- Closes the service opening in the back of a robot's white shoulders, over the motor that turns the head. It continues their skin and comes off backward.
- Datum: robot axis and floor, y to the back.
- Opening: 194 wide, from y = 82 backward and open behind, front corners of radius 10, sides closing upward by 1°.
- Shoulder skin, as z: half width, widest line y, back y. 1,111: 182, -31, 161. 1,143: 179, -37, 150. 1,169: 168, -54, 125. 1,182 (flat top): 144, -68, 92. The back curve's exponent is 2.45. From the middle plane outward, each half also leans forward by 3°, as the torso's two halves do below; this fades outward and takes up to 1.0 off y, at about a quarter of the half width.
- The torso shell ends below at 1,110.
- Held on a steel plate, top at 1,116, with M4 threads at x = ±72, y = 128, reached from above.
- Inside: a pulley of 42.4 diameter at (0, 96), up to 1,158 with its screws.
- Leaning hands, cleaning cloths. 200 a year.

The skin curves both ways and has to match its neighbour's at a seam that guests see, so the lid is injection moulded in ABS and painted. Its wall is 2.5 mm, which stays well clear of the pulley.

The outline is the opening drawn in by 0.5, and the bottom edge is at 1,111, 1 above the torso. The sides follow the opening's 1° slope.

The threads lie about 40 mm under the skin. Long screws through the top would bend the lid when tightened. Instead, two wells reach down and stand on the steel plate. Each has a 2.5 mm floor with a 4.5 hole, so a short screw clamps only that floor, and a hand's weight goes straight down the wells. They are 10 wide at the bottom, enough for an M4 head and its key, and widen upward by 1° a side to release from the mould.

Where the wells meet the shell, the inside corners have a radius of 1.25, half the wall.

The model, in FreeCAD:

```python
"""Neck lid. In the back of the shoulders. With it and the back of the head off, a straight driver reaches all screws of the neck's servo"""

import math

import FreeCAD as App
import Part
from FreeCAD import Vector

SEAM = 0.5
FORM_DRAFT = 3  # from the middle plane outward, each half of the back leans forward by this, as the torso's two halves do at their seam
TORSO_Z1 = 1110
YOKE = [
    (1095, 183, -200, -34, 163, 3.2, 2.45),
    (1111, 182, -200, -31, 161, 3.2, 2.45),
    (1127, 181, -199, -32, 157, 3.2, 2.45),
    (1143, 179, -197, -37, 150, 3.2, 2.45),
    (1157, 175, -193, -45, 139, 3.2, 2.45),
    (1169, 168, -187, -54, 125, 3.2, 2.45),
    (1177, 158, -178, -62, 109, 3.2, 2.45),
    (1182, 144, -166, -68, 92, 3.2, 2.45),
]
COLLAR_Z = 1200
LID_W, LID_Y, LID_SCREW = 194, 82, (72, 128)
WALL = 2.5
DRAFT = 1
INSIDE_R = WALL / 2  # in the corners where their walls meet
SHEET = 3
CLEAR = {3: 3.4, 4: 4.5, 5: 5.5, 6: 6.6, 8: 9}
TOP_Z = 1113
SIDES = (-1, 1)
BIG = 900


def sin(angle):
    return math.sin(math.radians(angle))


def cos(angle):
    return math.cos(math.radians(angle))


def tan(angle):
    return math.tan(math.radians(angle))


def pair(x, *rest):
    return [(side * x, *rest) for side in SIDES]


def drill(points, d):
    """Drills to subtract, right through."""
    return [Part.makeCylinder(d / 2, BIG, Vector(x, y, TOP_Z - BIG / 2)) for x, y in points]


def arch(height, start, widest, end, full_start, full_end, draft=0, fade=3, count=20):
    """Points of half a section that stands on the x axis. Fullness 2 is an ellipse, 7 nearly square."""
    points = []
    for k in range(count + 1):
        c, s = cos(180 * k / count), round(sin(180 * k / count), 9)
        full, side = (full_start, start) if c > 0 else (full_end, end)
        r = (abs(c) ** full + s**full) ** (-1 / full)
        lean = tan(draft) * height * r * s * (1 - r * s) ** fade * r * c
        points.append((widest + (side - widest) * r * abs(c) + lean, height * r * s))
    return points


def inset(sections, wall):
    """The sections (z, points) of the surface that lies one wall inside the given one."""
    grid = [[Vector(x, y, z) for x, y in points] for z, points in sections]
    across = lambda row, k: row[min(k + 1, len(row) - 1)] - row[max(k - 1, 0)]
    inner = []
    for i, (z, points) in enumerate(sections):
        normals = [across([row[k] for row in grid], i).cross(across(grid[i], k)).normalize() for k in range(len(points))]
        way = wall * math.copysign(1, normals[len(points) // 2].y)
        lift = way * sum(n.z for n in normals) / len(normals)
        steps = [(way - lift * n.z) / (1 - n.z**2) for n in normals]
        inner.append((z - lift, [(x - n.x * s, y and y - n.y * s) for (x, y), n, s in zip(points, normals, steps)]))
    return inner


def sculpt(sections, wall):
    """A smooth solid through half sections and their mirror images; with a wall, the room inside it."""
    wires = []
    for z, points in inset(sections, wall) if wall else sections:
        edges = []
        for side in SIDES:
            curve = Part.BSplineCurve()
            # the sections' x axis points along y
            curve.interpolate(
                Points=[Vector(-side * y, x, z) for x, y in points],
                Parameters=[float(k) for k in range(len(points))],
            )
            edges.append(curve.toShape())
        wires.append(Part.Wire(edges))
    return Part.makeLoft(wires, True, False, False, 8)


def shoulder_solid(wall=0):
    return sculpt([(z, arch(*row, FORM_DRAFT)) for z, *row in YOKE], wall)


def screw_wells(seats, wall):
    """Wells in a moulding, whose floors stand on the seats"""
    wells = []
    for seat in seats:
        base = seat + Vector(0, 0, WALL - wall)
        r = 5 + wall * 0.8
        well = Part.makeCone(r, r + 60 * tan(DRAFT), 60, base)
        if not wall:
            floor_edges = [e for e in well.Edges if e.BoundBox.ZMax < base.z + 0.01]
            well = well.makeFillet(INSIDE_R, floor_edges)
        wells.append(well)
    return wells


def well_roots(room):
    """The edges along which the wells meet the shell."""
    shell_edges = [e for f in room.Faces if isinstance(f.Surface, Part.BSplineSurface) for e in f.Edges]
    well_edges = [e for f in room.Faces if isinstance(f.Surface, Part.Cone) for e in f.Edges]
    return [edge for edge in well_edges if any(edge.isSame(e) for e in shell_edges)]


LID_SEATS = [Vector(x, y, TOP_Z + SHEET) for x, y in pair(*LID_SCREW)]


def lid_outline(gap):
    wires = []
    for z in (TORSO_Z1, COLLAR_Z):
        step = (z - TORSO_Z1) * tan(DRAFT)
        r = 10 - gap - step
        x = LID_W / 2 - gap - step - r
        y0 = LID_Y + gap + step + r
        y1 = LID_Y + gap + LID_W - step - r
        centres = [(x, y1), (-x, y1), (-x, y0), (x, y0)]
        arcs = [
            Part.makeCircle(r, Vector(cx, cy, z), Vector(0, 0, 1), 90 * i, 90 * (i + 1))
            for i, (cx, cy) in enumerate(centres)
        ]
        edges = []
        for arc, following in zip(arcs, arcs[1:] + arcs[:1]):
            start = arc.valueAt(arc.LastParameter)
            end = following.valueAt(following.FirstParameter)
            edges += [arc, Part.makeLine(start, end)]
        wires.append(Part.Wire(edges))
    return Part.makeLoft(wires, True, True)


room = shoulder_solid(WALL)
for well in screw_wells(LID_SEATS, WALL):
    room = room.cut(well)
room = room.makeFillet(INSIDE_R, well_roots(room))

lid = shoulder_solid().cut(room)
lid = lid.common(lid_outline(SEAM))
lid = lid.common(Part.makeBox(BIG, BIG, BIG, Vector(-BIG / 2, -BIG / 2, TORSO_Z1 + 2 * SEAM)))
for tool in screw_wells(LID_SEATS, 0) + drill(pair(*LID_SCREW), CLEAR[4]):
    lid = lid.cut(tool)

result = lid
Part.show(result)
```
